- Guides a bath mixer's pull-up diverter and gives it its upper seat. Heights are from the mixer's inlet axes, on the diverter's vertical axis.
- Body: a 20 mm bore from below through a partition at −2 to 2.5; a 17 mm bore up to a ceiling at 9.5; an O-ring recess, 13.5 mm across, and an 11.2 mm hole above. The top is at about 14.
- Mixed water arrives below the partition and leaves for the spout above it.
- A hose spigot closes the bore at −8.5 and must not press on the sleeve.
- Rubber poppet: 15.5 mm across, top face at −8.5, to be stopped after a 7 mm lift.
- Stem: 5 mm, with a 9 mm collar whose top is at 10. Above it, a spring 8.5 mm across needs 14 mm at rest, under a washer 9 x 1 mm.
- The knob's bore is 11.5 mm, its floor at 28.5.
- 10 bar, 80 °C; 20,000 a year.

Seat, guide and stem seal must share one axis, so they are turned in one piece of brass CW617N, then chromed because the guide shows under the knob.

The upper seat is at −1.5, where the poppet's top arrives after 7 mm. Its 12 mm port leaves 93 mm² round the stem. Two pairs of windows, each 5 mm high, are milled through the wall, one pair below the partition and one above.

An O-ring in a 17.6 mm groove seals the sleeve in the partition, squeezed 20%. The step from 16 to 11 mm meets the ceiling. The foot ends at −8.3, 0.2 mm above the spigot, so no tightening force reaches the thin wall round the spring, which is 0.9 mm.

The spring's bore is 9.2 mm. Above it, a 7.65 mm groove squeezes a 1.5 mm cord on the stem by only 12%, because more friction could stop the spring's return.

CAD program (CadQuery, mm):

```python
"""Diverter sleeve."""

import cadquery as cq

LIFT = 7
FLOOR_Z, PARTITION, CEILING_Z = -8.5, (-2, 2.5), 9.5  # levels of the diverter's two chambers
SLEEVE_BORE = 20
GUIDE_D = 11
POPPET_T = 4
POPPET_BORE, SPOUT_PORT, LOWER_SEAT = 17, 12, -12.5
UPPER_SEAT = LOWER_SEAT + POPPET_T + LIFT
SLEEVE_D, SLEEVE_NECK, GUIDE_TOP = SLEEVE_BORE - 0.1, 16, 28
SLEEVE_FOOT = FLOOR_Z + 0.2  # clear of the spigot: spring and water press the sleeve up, the thread doesn't
PORT_TOP, PORT_H = 8, 5
SLEEVE_PORTS = [(5, FLOOR_Z + 1.5), (3.5, PORT_TOP - PORT_H)]  # half width of the pillars and lower edge
SLEEVE_GROOVE = (17.6, -0.5, 1.5)
ROD_HOLE = 5.1
ROD_SEAL = (7.65, 25, 26.8)  # its O-ring, 60 Shore A and greased, is squeezed only 12%, so that the spring returns the stem
SPRING_BORE = 9.2

# diameter and upper end of each step of the bore
SLEEVE_IN = [(POPPET_BORE, UPPER_SEAT), (SPOUT_PORT, PORT_TOP), (SPRING_BORE, ROD_SEAL[1]),
             (ROD_SEAL[0], ROD_SEAL[2]), (ROD_HOLE, GUIDE_TOP)]


def cylinder(d, low, high):
    """A cylinder on the z axis between two levels."""
    return cq.Workplane("XY", origin=(0, 0, low)).circle(d / 2).extrude(high - low)


sleeve = (
    cylinder(SLEEVE_D, SLEEVE_FOOT, PARTITION[1])
    .union(cylinder(SLEEVE_NECK, SLEEVE_FOOT, CEILING_Z))
    .union(cylinder(GUIDE_D, SLEEVE_FOOT, GUIDE_TOP))
    .faces(">Z").edges().chamfer(0.5)
)

groove_d, groove_low, groove_high = SLEEVE_GROOVE
sleeve = sleeve.cut(
    cq.Workplane("XY", origin=(0, 0, groove_low))
    .circle(SLEEVE_BORE / 2).circle(groove_d / 2)
    .extrude(groove_high - groove_low)
)

for d, top in SLEEVE_IN:
    sleeve = sleeve.cut(cylinder(d, SLEEVE_FOOT, top))

for pillar, low in SLEEVE_PORTS:
    y = pillar + SLEEVE_D / 2
    sleeve = sleeve.cut(
        cq.Workplane("XY", origin=(0, 0, low))
        .pushPoints([(0, -y), (0, y)])
        .rect(SLEEVE_D, SLEEVE_D)
        .extrude(PORT_H)
    )

result = sleeve
```
